A soil feeler hangs under a vertical bar and is pushed up when it touches ground. A magnet tells a sensor how far. This part guides the feeler's top in the bar and carries the magnet. Heights are from the bar's lower end face.

- Bar: non-magnetic stainless steel, with a blind bore 6.2 mm wide and 61 mm deep.
- Feeler head: acetal, its top at -8 when hanging, with a 5.9 mm hole 5 mm deep.
- Stroke: 8 mm up, free and dry.
- Magnet: 5 mm across, 5 mm long. Its middle must be level with the sensor, at +53, when the feeler has risen 4 mm.
- The whole feeler must weigh under 0.5 N, so this part gets 6 g at most.
- Dew; thousands of touches a day.
- Two a year.

Weight and magnetism both point to aluminium. This stem weighs about 4 g; in steel it would weigh 11 g, and might disturb the magnet.

It is turned from 6 mm drawn rod, 59.5 mm long. The lowest 5 mm is knurled and pressed into the acetal head, so no screw is needed. The 6 mm part is 31 mm long. With the feeler hanging, 18 mm of it is in the bore, and 26 mm when it is fully lifted. That is three diameters of guide at the worst, with 0.175 mm of play after anodising, so it doesn't jam by tilting.

The stem is hard-anodised, 0.025 mm thick, after knurling and before the magnet goes on. Bare, it could seize: dry aluminium galls on stainless steel, and with dew between them it corrodes, and the oxide can fill the gap of 0.1 mm on each side. Half of the hard layer grows outwards, so it adds about 0.025 mm to the diameter and leaves 0.175 mm of play.

Above that, the stem is necked to 5 mm, the magnet's diameter. Neck and magnet stay clear of the bore wall, and only the guide rubs.

The top is at +46.5 when hanging. The magnet's middle is then at +49, and 4 mm of lift brings it to the sensor at +53. At full lift 1.5 mm remains above the magnet.

The model, in FreeCAD:

```python
"""Feeler stem. Knurled and pressed into the feeler's head below, sliding in the bar's end above; its neck carries the magnet clear of the bore.

z = 0 is the stem's lower end, 13 below the bar's lower end face when the feeler hangs.
The constants count heights from the floor: ROUND_RACK_Z0 is the bar's lower end face, INSULATOR_Z the middle of the feeler's head, and HEAD_Z + HALL_Z the sensor.
"""

import FreeCAD as App
import Part
from FreeCAD import Vector

LEAD_IN = 0.5
ROUND_RACK_Z0 = 388
HEAD_Z = 435
HALL_Z = 6
MAGNET_D = 5
MAGNET_L = 5
FEELER_STEM_D = 6  # as turned; hard anodising, 0.025 thick, adds 0.025
FEELER_STEM_Z = (375, 406)
INSULATOR_D = 28
INSULATOR_Z = 366
FEELER_LIFT = ROUND_RACK_Z0 - INSULATOR_Z - INSULATOR_D / 2
MAGNET_Z = HEAD_Z + HALL_Z - (FEELER_LIFT + MAGNET_L) / 2  # its middle passes the sensor at half the lift


def half_section(*points):
    """A turned outline from (diameter, z) corners."""
    corners = [Vector(d / 2, 0, z) for d, z in points]
    return Part.Face(Part.makePolygon(corners + corners[:1]))


d, guide, top = FEELER_STEM_D, FEELER_STEM_Z[1] - FEELER_STEM_Z[0], MAGNET_Z - FEELER_STEM_Z[0]
section = half_section((0, 0), (d - 2 * LEAD_IN, 0), (d, LEAD_IN), (d, guide - LEAD_IN), (MAGNET_D, guide), (MAGNET_D, top), (0, top))

result = section.revolve(Vector(0, 0, 0), Vector(0, 0, 1), 360)
Part.show(result)
```
